A small touch screen, 26 wide, 29 high and 2.0 mm thick, has to stand upright on a circuit board behind the front panel of a mains-powered switch. Taking the middle of the screen at the board's top and the panel's outer face as datum, the screen's body lies 1.4 to 3.4 mm back and its glass enters a window with 0.3 mm free all round; the board, 2.0 mm thick, has clearance holes over M3 standoffs 5.5 either side at 23 back and 2.1 mm holes 7 either side at 8 back. Nuts on the case wall reach to 12.7 mm left of the middle from 4 mm back, and to 12.2 mm from 14.4 mm back; the M3 screws in the front ones stand through to 11.4 mm, 5.7 to 8.7 mm back. Fingers press with up to 20 N, as high as 24.5 mm; 20,000 a year.

The screen must meet its window within 0.3 mm and not tilt when pressed. I mould an upright wall and a foot in PC-ABS V0, which does not feed a fire.

Two 2.0 mm pegs place the carrier on the board with 0.05 mm of play a side, and two screws hold it. The screen is taped to the wall, and a 1.0 mm rim on the right sets its place sideways. On the left the wall ends at 11.9 mm, short of the nuts. The upper screw's end reaches 0.5 mm past that edge, but lies 0.8 mm behind the wall.

The wall is 1.8 mm thick at its foot. Alone, it would bend 20 x 24.5³ / (3 x 2300 x 12.6) = 3.4 mm under a 20 N press, more than the glass stands into the window. A central gusset, 20 mm high and running back along the foot, stiffens it. The back of the wall leans 0.6 degrees for draft.

The model, in CadQuery:

```python
"""Screen carrier. Two pegs place it on the board, and a rim on the right places the screen; on the left the wall ends short of the case's nuts."""

from math import radians, tan
import cadquery as cq

SEAM = 0.2  # the rim's front edge lies this far behind the front of the screen's body
SCREEN_X = -204.8
CARRIER_SCREWS = [(SCREEN_X + dx, 23) for dx in (-5.5, 5.5)]
CARRIER_PEGS = [(dx, 8) for dx in (-7, 7)]
CARRIER_PEG_D = 2
LCD_W, LCD_H, LCD_FRONT, LCD_BACK = 26, 29, 1.4, 3.4
PLASTIC, CARRIER_W, CARRIER_RIM, FOOT_W, FOOT_REAR = 1.8, 26, 1.0, 19, 28
DRAFT = 0.6


def gusset(length, height):
    return (
        cq.Workplane("XY")
        .moveTo(0, length / 2)
        .rect(1.4, length)
        .workplane(offset=height)
        .moveTo(0, 1.5 / 2)
        .rect(1.0, 1.5)
        .loft()
    )


back, half = LCD_BACK + PLASTIC, LCD_W / 2 + 0.1
lean = LCD_H * tan(radians(DRAFT))

screen = cq.Workplane("XY").box(2 * half, LCD_BACK, LCD_H, centered=(True, False, False))
wall = (
    cq.Workplane("YZ", origin=(half + CARRIER_RIM, 0, 0))
    .polyline([(LCD_FRONT + SEAM, 0), (back, 0), (back - lean, LCD_H), (LCD_FRONT + SEAM, LCD_H)])
    .close()
    .extrude(-CARRIER_W)
    .cut(screen)
)

screw_holes = (
    cq.Workplane("XY")
    .pushPoints([(x - SCREEN_X, y) for x, y in CARRIER_SCREWS])
    .circle(3.4 / 2)
    .extrude(PLASTIC)
)
foot = (
    cq.Workplane("XY")
    .box(FOOT_W, FOOT_REAR - LCD_BACK - 1, PLASTIC, centered=(True, False, False))
    .translate((0, LCD_BACK + 1, 0))
    .edges("|Z and >Y")
    .fillet(2)
    .cut(screw_holes)
)

pegs = cq.Workplane("XY").pushPoints(CARRIER_PEGS).circle(CARRIER_PEG_D / 2).extrude(-PLASTIC)

carrier = (
    wall.union(foot)
    .edges(cq.selectors.NearestToPointSelector((0, back, PLASTIC)))
    .fillet(PLASTIC / 3)
    .union(gusset(FOOT_REAR - back, 20).translate((0, LCD_BACK + 1, 0)))
    .union(pegs)
    .faces("<Z")
    .edges()
    .chamfer(0.3)
)

result = carrier
```
